- Role: turns a stator core to the right angle while it slides into a hot motor housing. A shrink fit carries the torque afterwards.
- Datum: shaft axis and the housing's front end.
- Housing: flat top 71 mm above the axis, bore 124.8 mm. A slot 6 mm wide with round ends goes through the wall from 112 to 140 mm. Its mouth may be widened to 9 mm, 2.5 mm deep.
- Core: comes from the rear and stops with its rear face at 132.8 mm. It has a notch along its top, 6.05 mm wide, with its floor 61 mm above the axis.
- A gasket lies on the flat top, so nothing may stand proud.
- The key goes in first and must not drop through at 150 °C.
- 1,500 a year.

The core arrives from the rear, so the key has to show behind the core's final place and catch the notch early. It fills the slot to 140 mm, 7.2 mm past the core's rear face, and its round end leads into the notch.

It is milled from bright C45 flat bar. The body is 5.96 mm wide, which leaves 0.09 mm in the notch: free to slide, yet a close guide. It is 9.8 mm high and stops 0.2 mm above the notch's floor, so it never holds the core off its seat. About 1.2 mm stands into the bore.

A head 8 mm wide and 2 mm high sits in the widened mouth, flush with the flat. For this the mouth is cut 8.2 mm wide and just 2 mm deep: at the full 2.5 mm the key would sink 0.5 mm and foul the notch's floor by 0.3 mm. The head keeps the key from falling into the bore even if the adhesive softens in the heat.

The part in CadQuery (millimetres):

```python
"""Stator key. Bonded into the housing first: its round end finds the core's notch, and guides the stator while it is shrunk in.

The origin lies on the housing's flat top, 71 mm above the shaft's axis and 126 mm from the housing's front end. x runs along the shaft, and z points outward.
"""

import cadquery as cq

FRAME = 142  # the housing's full height
HALF = FRAME / 2  # from the shaft's axis to the flat top
STATOR_D = 125
KEY_W, KEY_FROM, KEY_TO, KEY_FIT = 6, 112, 140, 0.04  # the slot's width, its two ends from the housing's front end, and the key's play in it
KEY_HEAD_W = 8
KEY_HEAD_H = 2
NOTCH_DEPTH = 1.5


def key_outline(width):
    return cq.Workplane("XY").slot2D(KEY_TO - KEY_FROM - KEY_W + width, width)


NOTCH_FLOOR = STATOR_D / 2 - NOTCH_DEPTH
KEY_H = HALF - NOTCH_FLOOR - 0.2

key = key_outline(KEY_W - KEY_FIT).extrude(-KEY_H)
key = key.union(key_outline(KEY_HEAD_W).extrude(-KEY_HEAD_H))

result = key
```
